In a catapult's cradle, a 10 × 2 mm tube braces a 20 mm strut, but it bends 92 mm ahead of the strut instead of running straight to it. This part must carry the brace's pull across that gap.

Take the corner of the tube's centrelines as datum. One leg drops forward at 62° to the rail, the other runs aft, rising 3°; the bend's radius is 40 mm. The strut leans 16° forward, and its top end lies 79 mm aft of the datum and 51 mm above it. The strut's outer side and the tube's inner side touch the same upright plane. At launch the sloping leg pulls with 1.6 kN, 1.4 kN of it downwards. All parts are welded aluminium that keeps 110 MPa beside a seam. The yearly need is 100.

Left alone, the tube would carry 1.4 kN × 92 mm = 129 N m in bending. With a section modulus of 85 mm³ that is about 1,500 MPa, so the corner needs depth.

A flat plate standing on the tube supplies it. It begins 30 mm down the sloping leg, follows the outside of the bend, and deepens to about 43 mm at the strut, where it laps the strut's side up to its top. Plate and tube together then see roughly 60 MPa ahead of the strut.

The plate is 4 mm 6061-T6. It lies flush with the plane that strut and tube share, so it rests on both without a joggle. Its lower edge is set 4.9 mm off the tube's centreline, where a 4 mm plate meets the round wall. The toe narrows to 8 mm. The curved outline is cut by laser.

The part in build123d (millimetres):

```python
"""Cradle gusset. Stands on the stay from below its knee to the strut, and laps the strut's side: it makes the stay a brace.

The stay is the 10 mm tube. X runs aft along the rail, Y up square to it, and Z through the plate.
The origin is the rail's: the brief's datum, the corner at the stay's knee, lies at X -755.25, Y 238.25.
"""

import math
from build123d import *

def sin(a):
    return math.sin(math.radians(a))


def cos(a):
    return math.cos(math.radians(a))


AIR_Y, AIR_Z, AIR_TILT = -496, 374, 3
ON_RAIL = Pos(0, AIR_Y, AIR_Z) * Rot(AIR_TILT, 0, 0)
LUG_Y = (-190, 380)
LUG_Z = -52
STRUT_RUNS = (128, 58, 65)
STRUT_JOG = 11
STRUT_R = 80
FORK_RISE = 24
STRUT_LEANS = (16, 0)
STRUT_L = STRUT_RUNS[0] + STRUT_RUNS[2] + 2 * STRUT_R * sin(STRUT_JOG) + STRUT_RUNS[1] * cos(STRUT_JOG)
STAY_D = 10
STAY_R = 40
STAY_Z = -122
STAY_KNEES = (-266, 280)
STAY_FEET = ((-880, 6), (-105, 14))
GUSSET_T = 4
GUSSET_TOE = 30


def outline(corners, r=0):
    """A polygon whose corners are rounded by r, or by their own third value."""
    with BuildSketch() as shape:
        area = sum(a[0] * b[1] - a[1] * b[0] for a, b in zip(corners, [*corners[1:], corners[0]]))
        Polygon(*[c[:2] for c in (corners if area > 0 else corners[::-1])], align=None)
        for c in corners:
            if radius := c[2] if len(c) > 2 else r:
                fillet(shape.vertices().sort_by_distance((c[0], c[1], 0))[0], radius)
    return shape.sketch


def at(frame, *point):
    return tuple((frame * Pos(*point)).position)


LUG_ON_RAIL = [at(ON_RAIL, 0, y, LUG_Z)[1:] for y in LUG_Y]
FRAMES = [Pos(0, *lug) * Rot(lean, 0, 0) * Pos(0, 0, -STRUT_L - FORK_RISE) for lug, lean in zip(LUG_ON_RAIL, STRUT_LEANS)]  # foot of each cradle frame
STAY_POINTS = [STAY_FEET[0], *(at(ON_RAIL, 0, y, STAY_Z)[1:] for y in STAY_KNEES), STAY_FEET[1]]

foot, knee, aft = (Vector(*p) for p in STAY_POINTS[:3])
down, back = (foot - knee).normalized(), (aft - knee).normalized()
outward, upward, seat = down.rotate(Axis.Z, -90), back.rotate(Axis.Z, 90), math.sqrt(GUSSET_T * (STAY_D - GUSSET_T))
toe, bend = knee + down * GUSSET_TOE + outward * seat, knee + (outward + upward) * (seat / (1 + outward.dot(upward)))
top, low = (Vector(*at(FRAMES[0], 0, 7, STRUT_L - z)[1:]) for z in (0, 40))
heel = low + (low - top) * ((bend - low).dot(upward) / (low - top).dot(upward))
with BuildPart() as gusset:
    with BuildSketch():
        corners = [(toe, 0), (bend, STAY_R + seat), (heel, 0), (top, 3), (knee + outward * 13 + upward * 13, 30), (toe + outward * 8, 3)]
        add(outline([(p.X, p.Y, r) for p, r in corners]))
    extrude(amount=GUSSET_T)

result = gusset.part
```
